Two upright frames close the ends of an outdoor drone station's body and carry its cover hinges. Datum: ground at the station's centre, x outward, y across, z up.
- End wall: lies on the outer face, x = 257.5. Its recess reaches inward over y = −32 to 145, z = 98 to 319.
- Floor top z = 60, deck underside z = 327: M4 screws from above at x = 242, y = −160, −58, 160. Both have folded edges with outer faces at y = ±281.5: beyond x = 230.5 the floor's rises only to z = 69, and the deck's ends at x = 230.5.
- Long panels: inner faces y = ±283.5, over 2 mm of squeezed foam; M4 at x = 245, z = 119, 201, 284.
- Panel returns: M4 through the end wall at y = ±272, z = 87, 162, 237, 312.
- Hinges: y = ±215, M6 at z = 75 and 107, each 1,550 N in or out. A post stands behind each, with a hole for an M4 stud at z = 312.
- Sensor plug, 25 mm: y = −64, z = 298.

Humid air inside. 6,000 a year.

The frame is mostly a plate that screws to neighbours on all sides, so one bent sheet does it: 2 mm galvanised steel, laser cut and folded. All flanges turn inward, which leaves the outer face flat for the end wall. The 28 mm flanges at floor and deck hold the M4 screws. The side flanges are 26 mm wide and stand 2 mm behind the panels, the thickness of the squeezed foam. Their 7.1 mm holes take standoffs that stop the panels there.

The hinge screws pass straight through 6.6 mm holes and clamp the sheet between hinge and post, so the thin sheet isn't left to carry 1,550 N in bending. The opening clears the recess by 4 mm. It runs out at the top, since only a 4 mm strip would remain there, and the deck flange is split in two. A 27 mm hole clears the sensor plug. A second window, 95 × 130 mm, lies beside the recess.

The model, in CadQuery:

```python
"""End frame."""

import math
import cadquery as cq

BODY_X, BODY_Y = 262, 285  # half sizes over the panels
FOOT_H, BODY_TOP = 58, 329
PANEL_T = 1.5
FRAME_T = 2
WALL_T = 3
WALL_X = BODY_X - PANEL_T  # outer face of an end wall
CLINCH_HOLE, POST_D, POST_H = {3: 4.2, 4: 5.4, 6: 8.7}, 7.1, 4  # self-clinching nuts by thread; M4 standoffs, which are the gaskets' stops
PANEL_Y = BODY_Y - PANEL_T
FRAME_X = WALL_X - WALL_T
FRAME_Y = PANEL_Y - POST_H + FRAME_T
FLOOR_Z, DECK_Z = FOOT_H + FRAME_T, BODY_TOP - FRAME_T
PANEL_SCREWS = [(245, 119), (245, 201), (245, 284), (218, 320)]
RETURN_Y, RETURN_SCREWS = 272, (87, 162, 237, 312)
JAMB_W = 26
JAMB_Z = 70
FRAME_SCREW_X, FRAME_SCREW_Y = 242, (-160, -58, 160)
WELL_Y = (-29, 69)
WELL_Z = (101, 316)
POCKET_Y = 142
SWITCH_AT = (-64, 298)
PLUG_HOLE = 24
HINGE_Y = 215
HINGE_Z = 104
HINGE_SCREWS = (-29, 3)
HINGE_POST_STUD = 312
BOTH = (-1, 1)


def flange(start, end, out, t, height):
    """A right-angle bend of inner radius t with its leg. Start and end lie on the outer corner; the flat ends 2 t short of it.
    The leg rises to the left of out, seen from the end."""
    k = math.sqrt(0.5)
    way = cq.Vector(*end) - cq.Vector(*start)
    return (
        cq.Workplane(cq.Plane(origin=start, xDir=out, normal=way.toTuple()))
        .moveTo(-2 * t, 0)
        .threePointArc((2 * t * (k - 1), 2 * t * (1 - k)), (0, 2 * t))
        .lineTo(0, height)
        .lineTo(-t, height)
        .lineTo(-t, 2 * t)
        .threePointArc((t * (k - 2), t * (2 - k)), (-2 * t, t))
        .close()
        .extrude(way.Length)
    )


def wall_holes(d, points):
    """Cutters through the upright sheet at points y, z."""
    return cq.Workplane("YZ", origin=(FRAME_X, 0, 0)).pushPoints(points).circle(d / 2).extrude(-FRAME_T)


def window(ys, zs, r):
    """Cutter for an opening in the upright sheet with rounded corners."""
    return (
        cq.Workplane("YZ", origin=(FRAME_X, 0, 0))
        .center(sum(ys) / 2, sum(zs) / 2)
        .rect(ys[1] - ys[0], zs[1] - zs[0])
        .extrude(-FRAME_T)
        .edges("|X")
        .fillet(r)
    )


t = FRAME_T
frame = cq.Workplane(origin=(FRAME_X - t, -(FRAME_Y - 2 * t), FLOOR_Z + 2 * t)).box(
    t, 2 * (FRAME_Y - 2 * t), DECK_Z - FLOOR_Z - 4 * t, centered=False
)
frame = frame.union(flange((FRAME_X, -250, FLOOR_Z), (FRAME_X, 250, FLOOR_Z), (0, 0, -1), t, 28))
for y0, y1 in ((-250, WELL_Y[0] - 12), (POCKET_Y + 10, 250)):
    frame = frame.union(flange((FRAME_X, y1, DECK_Z), (FRAME_X, y0, DECK_Z), (0, 0, 1), t, 28))
for s in BOTH:
    z0, z1 = (JAMB_Z, DECK_Z - 2 * t)[::s]
    frame = frame.union(flange((FRAME_X, s * FRAME_Y, z0), (FRAME_X, s * FRAME_Y, z1), (0, s, 0), t, JAMB_W))

# screws of the panels, through both jambs
frame = frame.cut(cq.Workplane("XZ").pushPoints(PANEL_SCREWS[:3]).circle(POST_D / 2).extrude(BODY_Y, both=True))

frame = (
    frame.cut(wall_holes(CLINCH_HOLE[4], [(s * RETURN_Y, z) for s in BOTH for z in RETURN_SCREWS]))
    .cut(wall_holes(4, [(s * HINGE_Y, HINGE_POST_STUD) for s in BOTH]))
    .cut(wall_holes(6.6, [(s * HINGE_Y, HINGE_Z + dz) for s in BOTH for dz in HINGE_SCREWS]))
)

# screws in the floor and deck flanges
for z, d in ((FLOOR_Z, 4.5), (DECK_Z - t, CLINCH_HOLE[4])):
    frame = frame.cut(
        cq.Workplane(origin=(0, 0, z))
        .pushPoints([(FRAME_SCREW_X, y) for y in FRAME_SCREW_Y])
        .circle(d / 2)
        .extrude(t)
    )

frame = (
    frame.cut(window((WELL_Y[0] - 7, POCKET_Y + 7), (WELL_Z[0] - 7, 340), 8))
    .cut(window((-185, -90), (160, 290), 15))
    .cut(wall_holes(PLUG_HOLE + 3, [SWITCH_AT]))
)

result = frame
```
